Please design the lid for an outdoor junction box on a fire monitor. The box is 120 × 80 mm outside with 6 mm corner radii and 5 mm walls. It has four M4 threads, 10 mm deep, at ±54 and ±34 mm from its centre.

A 1.5 mm rubber gasket with the box's outline lies on the rim and has to be squeezed to 1.2 mm. It then pushes back with about 4 N per millimetre along the sides. The box must keep out hose water (IP65), and the depot opens it for repairs, so the lid will be taken off and refitted many times. Nothing limits the height above it. One per monitor, 300 a year.

Hose water gets in midway between screws, where a lid bows and lets go of the gasket. The long side spans 108 mm. Treating half the lid as a 40 mm wide beam, 6 mm of aluminium bows about 0.14 mm under 4 N/mm, less than half the 0.3 mm squeeze. At 3 mm it would bow eight times as much and leak.

So the lid is a flat 6 mm plate of 6061-T6, with no rim or ribs, laser-cut to the box's 120 × 80 mm outline. Its four 4.5 mm holes are drilled in a jig. A plain plate also fits either way up, which helps in the depot. Anodising protects it outdoors and against repeated handling.

CAD program (FreeCAD, mm):

```python
"""Box lid."""

import FreeCAD as App
import Part
from FreeCAD import Vector

BOX_SIZE = (120, 80)
BOX_CORNER = 6
LID_SCREWS = [(x * 54, y * 34) for x in (-1, 1) for y in (-1, 1)]
LID = 6
CLEARANCE = {3: 3.4, 4: 4.5, 5: 5.5, 6: 6.6, 8: 8.4}


def link(plate, thickness, *eyes):
    holes = [Part.makeCylinder(d / 2, thickness + 2, Vector(x, y, -1)) for x, y, d in eyes]
    return plate.cut(holes)


def box_outline(thickness):
    length, width = BOX_SIZE
    box = Part.makeBox(length, width, thickness, Vector(-length / 2, -width / 2, 0))
    corners = [e for e in box.Edges if e.BoundBox.ZLength > thickness / 2]
    return box.makeFillet(BOX_CORNER, corners)


result = link(box_outline(LID), LID, *[(x, y, CLEARANCE[4]) for x, y in LID_SCREWS])
Part.show(result)
```
